This is the tilting body of a robot's wrist, and it carries the tool's gearmotor. Datum: the pitch axis (y) crossing the tool axis (x); the tool points toward -x.

- Main bearing: 17 mm bore, 13.25 wide, against the body at y = -25. A cap sits on the shaft's end at y = -44, held by an M6 screw.
- Pulley: 8 mm bore, 2 mm key 14 long, belt at y = 37, hub from y = 21.5. An 8 mm bore outer bearing lies at y = 45.3 to 50.3; the shaft may run on to y = 60.
- Gearmotor: 35 mm square, its flange facing -x at x = -9.4, Ø32 nose in front. M3 threads at y ±14, z ±14.
- Light barrier on top, z = 22: M2.5 screws at x -5, y ±9.5.
- At the peak: belt pull 204 N, torque 2.6 N m.

150 a year, dry indoor use.

Both shafts must lie on one line, so they are turned with the body from a single round blank, and the body is then milled square. Pressed-in pins would be one more place to lose alignment.

The slim end sets the material. If the outer bearing gave no support at all, the belt would bend the 8 mm stub with 204 x 15.5 = 3.2 N m, about 63 MPa at its root, and the drive twists it too. With 7075-T6 that leaves a wide margin, even at a sharp corner and a keyseat.

The journal is 17.02 mm for a tight cone and takes the M6 thread, 13 mm deep.

The body is 28.4 mm long, 46.5 wide and 44 high. A 35.6 mm square pocket, open at the back, takes the motor with 0.3 mm at each side. The motor's flange bears on a 5 mm front wall, bored Ø32 for the gearbox's nose, and its four screws enter from the front. The top wall is 4.2 mm thick and holds the sensor's threads.

The part in CadQuery (millimetres):

```python
"""Wrist housing."""

import math
import cadquery as cq

THREAD_PITCH = {2: 0.4, 2.5: 0.45, 3: 0.5, 4: 0.7, 5: 0.8, 6: 1}
TAP_DRILL = {2: 1.6, 2.5: 2.05, 3: 2.5, 4: 3.3, 5: 4.2, 6: 5}
CLEARANCE = {2.5: 2.9, 3: 3.4, 4: 4.5, 5: 5.5, 6: 6.6}
LEAD_IN = 0.5
SNUG = 0.02
SMALL_SHAFT = 8

KEY_WIDTH, KEY_PROUD, KEY_LENGTH = 2, 0.8, 14
KEY_FLOOR = SMALL_SHAFT / 2 + KEY_PROUD - KEY_WIDTH

WRIST_JOURNAL = 17 + SNUG

MOTOR_6_GEARBOX, MOTOR_6_CIRCLE = 32, 28 * math.sqrt(2)
BELT_5_Y = 37
WRIST_X0, WRIST_X1, WRIST_Y0, WRIST_Y1, WRIST_HALF, WRIST_WALL, WRIST_POCKET = -14.4, 14, -25, 21.5, 22, 5, 35.6
JOURNAL_Y, STUB_Y = -44, 59
SENSOR_6_EARS = [(-5, -9.5), (-5, 9.5)]

# body with the bearing journal and the pulley's shaft
journal = cq.Workplane("XZ", origin=(0, WRIST_Y0, 0)).circle(WRIST_JOURNAL / 2).extrude(WRIST_Y0 - JOURNAL_Y)
stub = cq.Workplane("XZ", origin=(0, STUB_Y, 0)).circle(SMALL_SHAFT / 2).extrude(STUB_Y - WRIST_Y1)
housing = (
    cq.Workplane("XY", origin=(WRIST_X0, WRIST_Y0, -WRIST_HALF))
    .box(WRIST_X1 - WRIST_X0, WRIST_Y1 - WRIST_Y0, 2 * WRIST_HALF, centered=False)
    .union(journal)
    .union(stub)
    .faces("<Y or >Y").edges().chamfer(LEAD_IN)
)

# motor pocket
pocket = (
    cq.Workplane("YZ", origin=(WRIST_X0 + WRIST_WALL, 0, 0))
    .rect(WRIST_POCKET, WRIST_POCKET)
    .extrude(WRIST_X1 - WRIST_X0)
    .edges("|X").fillet(3.2)
)
housing = housing.cut(pocket)

# gearbox seat with its lead-in
gearbox = cq.Workplane("YZ", origin=(WRIST_X0, 0, 0)).circle(MOTOR_6_GEARBOX / 2).extrude(WRIST_WALL)
housing = (
    housing.cut(gearbox)
    .edges(cq.selectors.RadiusNthSelector(-1)).edges(">X").chamfer(LEAD_IN)
)

# motor screws
housing = (
    housing.copyWorkplane(cq.Workplane("YZ", origin=(WRIST_X0, 0, 0)))
    .polarArray(MOTOR_6_CIRCLE / 2, 45, 360, 4)
    .circle(CLEARANCE[3] / 2)
    .cutBlind(WRIST_WALL)
)

# blind thread in the journal; the tap drill goes three pitches further
housing = (
    housing.copyWorkplane(cq.Workplane("XZ", origin=(0, JOURNAL_Y, 0)))
    .circle(6 / 2)
    .cutBlind(-13)
    .copyWorkplane(cq.Workplane("XZ", origin=(0, JOURNAL_Y, 0)))
    .circle(TAP_DRILL[6] / 2)
    .cutBlind(-(13 + 3 * THREAD_PITCH[6]))
)

# sensor screws
housing = (
    housing.copyWorkplane(cq.Workplane("XY", origin=(0, 0, WRIST_HALF)))
    .pushPoints(SENSOR_6_EARS)
    .circle(2.5 / 2)
    .cutBlind(-(WRIST_HALF - WRIST_POCKET / 2))
)

# keyseat
keyseat = (
    cq.Workplane("XY", origin=(0, BELT_5_Y - 1, KEY_FLOOR))
    .slot2D(KEY_LENGTH, KEY_WIDTH, 90)
    .extrude(KEY_WIDTH)
)
result = housing.cut(keyseat)
```
